A 37 mm gearmotor of 0.16 kg hangs on its own output shaft inside a dry, sealed box. Something must stop it from turning, without forcing the shaft out of line. Datum is the motor's front face and the shaft's axis. The face has a 12 mm boss round the shaft and M3 threads 13.4 mm to either side, at 0.75 mm above and 14.75 mm below the axis.

Below stand two posts, 11 mm to either side and 12.5 mm in front of the face. They carry rubber grommets made for a 10 mm hole in a 1.5 mm panel, with the panel's underside 43 mm below the axis. The box's wall is 22 mm in front of the face. The motor's torque reaches 0.9 N m, both ways. 40,000 a year.

The grommets want a 1.5 mm panel and the box is dry, so this is an angle of 1.5 mm galvanised sheet. At this volume a progressive die pierces, bends and parts it in one run.

The upright leg lies on the motor's face. It has a 12.3 mm hole for the boss and four 3.4 mm holes for the M3 screws. The foot turns forward onto the posts and stops 21 mm from the face, 1 mm short of the wall. Its two 10 mm holes take the grommets, which give enough to let the shaft set the motor's position.

At 0.9 N m the grommets push up and down with at most 0.9 / 0.022 = 41 N. Each half of the 38 mm wide angle then bends over 11.75 mm, from the grommet to the middle of the upright leg, which makes 41 x 11.75 / 7.1 = 68 MPa where the bend meets the leg. That is low for this steel.

The grommets also hold sideways, 43 mm below the axis, and so load the shaft with up to 0.9 / 0.043 = 21 N. The gearmotor's output bearing must be rated for that.

The bend's inside radius equals the sheet. The holes stay 4.5 mm clear of it, so they keep their shape.

The model, in build123d:

```python
"""Motor bracket. y counts up from the shaft's axis and z forward along it; the motor's front face is at z = 86."""

import math
from build123d import *

DRAFT = 1
AXLE_Z = 86
MOTOR_X = 86
MOTOR_OFF = 7
MOTOR_RING = 31
MOTOR_BOSS = 12
MOTOR_THREADS = [(MOTOR_RING / 2 * math.cos(math.radians(a)), MOTOR_RING / 2 * math.sin(math.radians(a)) - MOTOR_OFF) for a in (30, 150, 210, 330, 90, 270)]
MOTOR_HOLES = MOTOR_THREADS[:4]
BOSS_HOLE = MOTOR_BOSS + 0.3
SHEET, SHEET_CORNER = 1.5, 4
BRACKET_W, BRACKET_TOP, BRACKET_TOE, BRACKET_SEAT, BRACKET_SCREW, BRACKET_SPAN = 38, 13, 107, 43, 98.5, 22
GROMMET_HOLE = 10
CUT = Mode.SUBTRACT


def tan(degrees):
    return math.tan(math.radians(degrees))


def cone(d, z0, z1, draft=DRAFT):
    """A round boss or hole along z: d across at z0, narrowing by the draft toward z1."""
    base = Plane((0, 0, z0), z_dir=(0, 0, z1 - z0))
    if not draft:
        return Solid.make_cylinder(d / 2, abs(z1 - z0), base)
    return Solid.make_cone(d / 2, d / 2 - abs(z1 - z0) * tan(draft), abs(z1 - z0), base)


def pin(d, z0, z1):
    return cone(d, z0, z1, 0)


seat, face = BRACKET_SEAT - AXLE_Z, MOTOR_X + SHEET
with BuildPart() as bracket:
    with BuildSketch(Plane.YZ) as section:
        Polygon((BRACKET_TOP, MOTOR_X), (BRACKET_TOP, face), (seat + SHEET, face), (seat + SHEET, BRACKET_TOE), (seat, BRACKET_TOE), (seat, MOTOR_X), align=None)
        fillet(section.vertices().sort_by_distance((seat, MOTOR_X))[0], 2 * SHEET)
        fillet(section.vertices().sort_by_distance((seat + SHEET, face))[0], SHEET)
    extrude(amount=BRACKET_W / 2, both=True)
    fillet([e for e in bracket.edges() if abs(e.length - SHEET) < 0.01], SHEET_CORNER)
    add(pin(BOSS_HOLE, MOTOR_X, face), mode=CUT)
    with Locations(*MOTOR_HOLES):
        add(pin(3.4, MOTOR_X, face), mode=CUT)
    with Locations(*[Pos(way * BRACKET_SPAN / 2, seat, BRACKET_SCREW) * Rot(-90, 0, 0) for way in (1, -1)]):
        add(pin(GROMMET_HOLE, 0, SHEET), mode=CUT)

result = bracket.part
```
